- Carries a 20 mm follower rod and, in line above it, a linear gauge that reads the rod's height to 0.001 mm.
- Datum: the rod's axis and the block's underside.
- Two bonded bushes, 12 mm long: one of 24 mm outside diameter at 0 to 12 mm, one of 23 mm at 72 to 84 mm.
- The rod's top rises to 114.5 mm. Above it a spring bears on a 20 × 2 mm washer.
- Gauge: a split collar, 17 mm outside and 14 mm long, entered from the top and pinched by an M4 set screw from the left.
- Behind: two bracket necks, 16 mm wide, centred 105 mm apart, each with an M5 screw.
- An M6 guide screw from the rear at 47 mm and an M6 locking screw from the right at 16 mm both reach the rod.
- Side load at the roller: 4 N. 100 a year.

Everything depends on bushes and gauge sharing one line, so all their seats are cut in one set-up. The bores step down from the underside: 24, 23.5, 23, 20.5 and 17 mm. The upper bush passes the lower seat freely, and the step at 118 mm holds the spring's washer.

The block is milled from 6061 bar to 32 × 38 × 135 mm. This leaves 4 mm of wall round the lower seat. A 1 mm deep groove down the rear, 16.06 mm wide, keeps both bracket necks in line while they are tightened.

The lower M5 thread runs through into the bore. The upper one is blind, 8.3 mm deep, because the gauge's seat lies behind it. On the right a 2 mm boss lengthens the locking screw's thread to 6.25 mm, about its own diameter. The collar's thread is drilled in a jig, and the block is anodised black.

The part in CadQuery (millimetres):

```python
"""Guide block."""

from math import radians, tan
import cadquery as cq

PITCH = {3: 0.5, 4: 0.7, 5: 0.8, 6: 1, 8: 1.25}
TAP_DRILL = {3: 2.5, 4: 3.3, 5: 4.2, 6: 5, 8: 6.8}
LEAD_IN = 0.5
BLOCK_W, BLOCK_FRONT, BLOCK_REAR, BLOCK_H = 32, 16, 22, 135
BRACKET_H = 30
NECK_W = 16
BRACKET_Z = (BRACKET_H / 2, BLOCK_H - BRACKET_H / 2)
GROOVE_DEPTH, GROOVE_PLAY = 1, 0.06  # the necks lie in this groove and are tightened with a 20 mm column through both brackets, which lines up their bores
BLOCK_THREAD = 8.3
BUSH_L, LOWER_BUSH_D, UPPER_BUSH_D, UPPER_BUSH_Z = 12, 24, 23, 72
BUSH_RELIEF_D, ROD_ROOM_D, ROD_ROOM_Z = 23.5, 20.5, 118
ROD_KEY_Z = 47
LOCK_Z = 16
LOCK_BOSS_D, LOCK_BOSS_H = 12, 2  # gives the thread a diameter's length
LOCK_THREAD = 6
COLLAR_D = 17
COLLAR_L = 14
COLLAR_SET_Z = BLOCK_H - COLLAR_L / 2


def turned(points, plane="XZ", at=(0, 0, 0)):
    """Revolves an outline of (diameter, height) about the plane's y axis."""
    return (
        cq.Workplane(plane, origin=at)
        .polyline([(d / 2, h) for d, h in points])
        .close()
        .revolve(360, (0, 0, 0), (0, 1, 0))
    )


def point(d):
    """Length of a 118 degree drill's point."""
    return d / 2 / tan(radians(59))


def drilled_depth(size, thread):
    return thread + 1.6 * PITCH[size]


def tapped(at, size, thread):
    """A blind thread towards the front, with the tap drill's hole under it."""
    core, depth = TAP_DRILL[size], drilled_depth(size, thread)
    return turned(
        [(0, 0), (size, 0), (size, -thread), (core, -thread), (core, -depth), (0, -depth - point(core))],
        "XY",
        at,
    )


GROOVE_FLOOR = BLOCK_REAR - GROOVE_DEPTH
X_BOSS = BLOCK_W / 2 + LOCK_BOSS_H

bore = turned([
    (0, 0),
    (LOWER_BUSH_D + 2 * LEAD_IN, 0),
    (LOWER_BUSH_D, LEAD_IN),
    (LOWER_BUSH_D, BUSH_L),
    (BUSH_RELIEF_D, BUSH_L),
    (BUSH_RELIEF_D, UPPER_BUSH_Z),
    (UPPER_BUSH_D, UPPER_BUSH_Z),
    (UPPER_BUSH_D, UPPER_BUSH_Z + BUSH_L),
    (ROD_ROOM_D, UPPER_BUSH_Z + BUSH_L),
    (ROD_ROOM_D, ROD_ROOM_Z),
    (COLLAR_D, ROD_ROOM_Z),
    (COLLAR_D, BLOCK_H - 0.3),
    (COLLAR_D + 2 * 0.3, BLOCK_H),
    (0, BLOCK_H),
])

lock_boss = (
    cq.Workplane("YZ", origin=(BLOCK_W / 2, 0, LOCK_Z))
    .circle(LOCK_BOSS_D / 2)
    .extrude(LOCK_BOSS_H)
)
groove = (
    cq.Workplane("XY", origin=(0, GROOVE_FLOOR + GROOVE_DEPTH / 2, 0))
    .rect(NECK_W + GROOVE_PLAY, GROOVE_DEPTH)
    .extrude(BLOCK_H)
)
collar_set_hole = (
    cq.Workplane("YZ", origin=(-BLOCK_W / 2, 0, COLLAR_SET_Z))
    .circle(4 / 2)
    .extrude(BLOCK_W / 2)
)
lock_hole = (
    cq.Workplane("YZ", origin=(X_BOSS, 0, LOCK_Z))
    .circle(LOCK_THREAD / 2)
    .extrude(-X_BOSS)
)
rod_key_hole = (
    cq.Workplane("XZ", origin=(0, GROOVE_FLOOR, ROD_KEY_Z))
    .circle(6 / 2)
    .extrude(GROOVE_FLOOR)
)
bracket_hole = (
    cq.Workplane("XZ", origin=(0, GROOVE_FLOOR, BRACKET_Z[0]))
    .circle(5 / 2)
    .extrude(GROOVE_FLOOR)
)

result = (
    cq.Workplane("XY", origin=(0, (BLOCK_REAR - BLOCK_FRONT) / 2, 0))
    .rect(BLOCK_W, BLOCK_FRONT + BLOCK_REAR)
    .extrude(BLOCK_H)
    .union(lock_boss)
    .cut(groove)
    .cut(bore)
    .cut(collar_set_hole)
    .cut(lock_hole)
    .cut(rod_key_hole)
    .cut(bracket_hole)
    .cut(tapped((0, GROOVE_FLOOR, BRACKET_Z[1]), 5, BLOCK_THREAD))
)
```
